A tilted dashboard, 146 by 100 mm, needs a backing that joins it to a welded arm. Measured from the centre of the dashboard's back, its two M5 threads lie 26 mm left and right. The arm is a 5 mm sheet standing square to the back, on the left between 50 and 55 mm from the centre; the edge to be welded is 48 mm long and centred in height. The screws go in from behind, past the arm. A rider may lean on the far end of the dashboard with 200 N. The backing should stay hidden behind the housing. It is used in rain on a field robot, and 40 are needed each year.

All the load leaves through one edge on the left, so this is a small cantilever. A push of 200 N at the dashboard's far end, about 125 mm from the arm, gives 25 N m. In 5 mm sheet, 56 mm wide, the section is 56 × 5² / 6 = 233 mm³ and the stress 107 MPa. S355 takes that with a factor of three.

The width also leaves 4 mm at each end of the arm for the weld. On the left the plate runs to 64 mm, 9 mm past the arm, so that a fillet fits on both sides. On the right it stops at 38 mm, 12 mm beyond the second screw. All of it hides behind the housing.

The two holes are 5.5 mm. The nearer one lies 24 mm from the arm, so its screw can be turned from behind. The plate is laser-cut, with 8 mm corners, and coated after welding.

CAD program (FreeCAD, mm):

```python
"""Dashboard plate. The origin lies 5 mm behind the centre of the dashboard's back, which rests on z = 5; the arm is welded to z = 0.
Seen from the screen's side, x runs to the right and y up; front is the left end and rear the right one."""

import FreeCAD as App
import Part
from FreeCAD import Vector

PLATE = 5
CLEAR = {3: 3.4, 4: 4.5, 5: 5.5, 6: 6.6, 8: 9, 10: 11, 12: 13.5, 16: 16.3}
DASH_MOUNT_X = 26


def mirrored(x, *ys):
    return [(i * x, y) for y in ys for i in (-1, 1)]


DASH_MOUNTS = mirrored(DASH_MOUNT_X, 0)
front = -64
rear = 38
half = 28
holes = DASH_MOUNTS

plate = Part.makeBox(rear - front, 2 * half, PLATE, Vector(front, -half, 0))
corners = [e for e in plate.Edges if e.BoundBox.ZLength > PLATE / 2]
plate = plate.makeFillet(8, corners)
for x, y in holes:
    plate = plate.cut(Part.makeCylinder(CLEAR[5] / 2, PLATE, Vector(x, y, 0)))

result = plate
Part.show(result)
```
